Needed: the renewable piece that seals a turning 10 mm h9 shaft where it leaves a flask plug. Heights are from the plane where the plug's 45° seat is 13 mm across.

- The seat widens upward into a 14.7 mm recess, which ends at height 7.0. The path around the outside must be shut too.
- An O-ring, 11.5 × 3, rests on this part at height 8.5 and squeezes it onto the shaft.
- A hollow cone, 25° from the axis, drives the O-ring down and inward. Fully tightened, it is 18.7 mm across at 7.0 and narrows to 12.5 mm. The ceiling above then stands at 14.2.
- Axial load: 55 N as set, 280 N at most.
- 500 rpm, dry; 0.5 mm of wear must be usable.
- Solvent and acid vapour from below must not reach the O-ring. No coloured debris.
- -10 to +180 °C.
- 3,000 a year, plus spares.

A dry shaft, acid vapour and no coloured debris leave virgin PTFE, turned from rod.

The seal is a sleeve 5.5 mm long with a 10 mm bore. Its 0.8 mm wall is thin enough for the O-ring to close, and after 0.5 mm of wear 0.3 mm remains. The 16.5 mm flange carries the O-ring and clears the hollow cone at its lowest. It is wider than the recess, so the gasket goes in one way only.

The 14.5 mm hub ends in a 45° cone that centres the gasket. It bears on 32 mm² seen along the axis, so 55 N gives 1.7 MPa to shut the outer path. At 280 N it is 9 MPa and will creep, so that is no lasting setting.

The hub's 10.1 mm bore limits how far the shaft can push the sleeve sideways. A funnel, 11.5 mm at the foot, leads the shaft in and keeps the loaded foot clear of it. Seat cone and bores are cut in one chucking, before the wall is thinned.

The model, in FreeCAD:

```python
"""Gasket."""

import math
import FreeCAD as App
import Part
from FreeCAD import Vector

SHAFT_D = 10  # the user's stirrer shaft, h9
ROOT_R, EDGE = 0.5, 0.2  # inside corners and broken edges
BEARING_D = SHAFT_D + 0.1
BORE_LEAD = 0.5
RECESS_D = 14.7
SEAT_ANGLE = 45
HUB_D, HUB_H = RECESS_D - 0.2, 7.5  # bored 0.1 over the shaft, it keeps side loads off the sleeve
FLANGE_D, FLANGE_H = 16.5, 1  # carries the O-ring; wider than the recess, so the gasket goes in one way only
FOOT_D = 13  # the cone from the foot out to the hub seals in the seat and centres the gasket
FUNNEL_D, FUNNEL_H = 11.5, 3  # leads the shaft in, and keeps the loaded foot clear of it
SLEEVE_D, SLEEVE_H, SLEEVE_EDGE = 11.6, 5.5, 0.1  # thin wall that the O-ring closes onto the shaft
FLANGE_TOP = HUB_H + FLANGE_H
GASKET_H = FLANGE_TOP + SLEEVE_H

X, Z = Vector(1, 0, 0), Vector(0, 0, 1)


def slope(degrees):
    return math.tan(math.radians(degrees))


FOOT_H = (HUB_D - FOOT_D) / 2 / slope(SEAT_ANGLE)


def line(*points):
    """The edges through these (radius, height) points."""
    return Part.makePolygon([Vector(r, 0, z) for r, z in points]).Edges


def root(r, z, before, after):
    """The arc that rounds the corner at (radius, height), between the directions before and after it."""
    corner = Vector(r, 0, z)
    start, end = corner - before * ROOT_R, corner + after * ROOT_R
    centre = start + after * ROOT_R
    middle = centre + (corner - centre).normalize() * ROOT_R
    return [Part.Arc(start, middle, end).toShape()]


lip, bore, foot, hub, flange, sleeve = (d / 2 for d in (SHAFT_D, BEARING_D, FOOT_D, HUB_D, FLANGE_D, SLEEVE_D))
section = Part.Wire(
    line((FUNNEL_D / 2, 0), (foot, 0), (hub, FOOT_H), (hub, HUB_H - ROOT_R))
    + root(hub, HUB_H, Z, X)
    + line((hub + ROOT_R, HUB_H), (flange, HUB_H), (flange, FLANGE_TOP - EDGE), (flange - EDGE, FLANGE_TOP),
           (sleeve + ROOT_R, FLANGE_TOP))
    + root(sleeve, FLANGE_TOP, -X, Z)
    + line((sleeve, FLANGE_TOP + ROOT_R), (sleeve, GASKET_H - SLEEVE_EDGE), (sleeve - SLEEVE_EDGE, GASKET_H),
           (lip + BORE_LEAD, GASKET_H), (lip, GASKET_H - BORE_LEAD), (lip, FLANGE_TOP), (bore, HUB_H),
           (bore, FUNNEL_H), (FUNNEL_D / 2, 0))
)
gasket = Part.Face(section).revolve(Vector(0, 0, 0), Z, 360)

result = gasket
Part.show(result)
```
